The preload of a hinge's two taper roller bearings is set by how far each end cap enters its barrel, and a shim between the two fixes that distance, nominally 0.5 mm. The barrel's face is 80 mm outside and 50 inside, the cap's spigot measures 49.97 mm, and four M4 screws on a 65 mm circle pass through. Oil and dry chips reach the joint, fitters swap shims until the preload is right, and 24 are fitted a year.

The shim has to be flat, hard to crush and easy to supply in several thicknesses, so I cut it from rolled stainless 304 sheet. The sheet holds its thickness closely and needs no coating, which would alter it. One laser outline serves every gauge. 0.5 mm is the starting point, and thinner or thicker ones follow from the measured preload.

It is a full ring and not loose washers, because the cap must seat all round to stay square. At 79 mm outside it stays just within the barrel. The 50.5 mm bore slips over the spigot with about 0.27 mm all round. The holes are 5.5 mm for M4, so the screws never drag on the thin sheet, and at least 4 mm of metal is left beside each hole.

CAD program (build123d, mm):

```python
"""Cap shim."""

import math
from build123d import *

CLEAR = {4: 4.5, 5: 5.5, 6: 6.6, 8: 9, 10: 11}  # clearance holes
BARREL_D = 80
BARREL_BORE = 50
SHIM_T = 0.5  # under each cap; cut thinner or thicker to preload the hinge
CAP_PCD = 65


def circle(pcd, angles):
    return [(pcd / 2 * math.cos(math.radians(a)), pcd / 2 * math.sin(math.radians(a))) for a in angles]


DIAGONALS = (45, 135, 225, 315)
SHIM_D, SHIM_BORE = BARREL_D - 1, BARREL_BORE + 0.5

with BuildPart() as shim:
    with BuildSketch():
        Circle(SHIM_D / 2)
        Circle(SHIM_BORE / 2, mode=Mode.SUBTRACT)
        with Locations(*circle(CAP_PCD, DIAGONALS)):
            Circle(CLEAR[5] / 2, mode=Mode.SUBTRACT)
    extrude(amount=SHIM_T)

result = shim.part
```
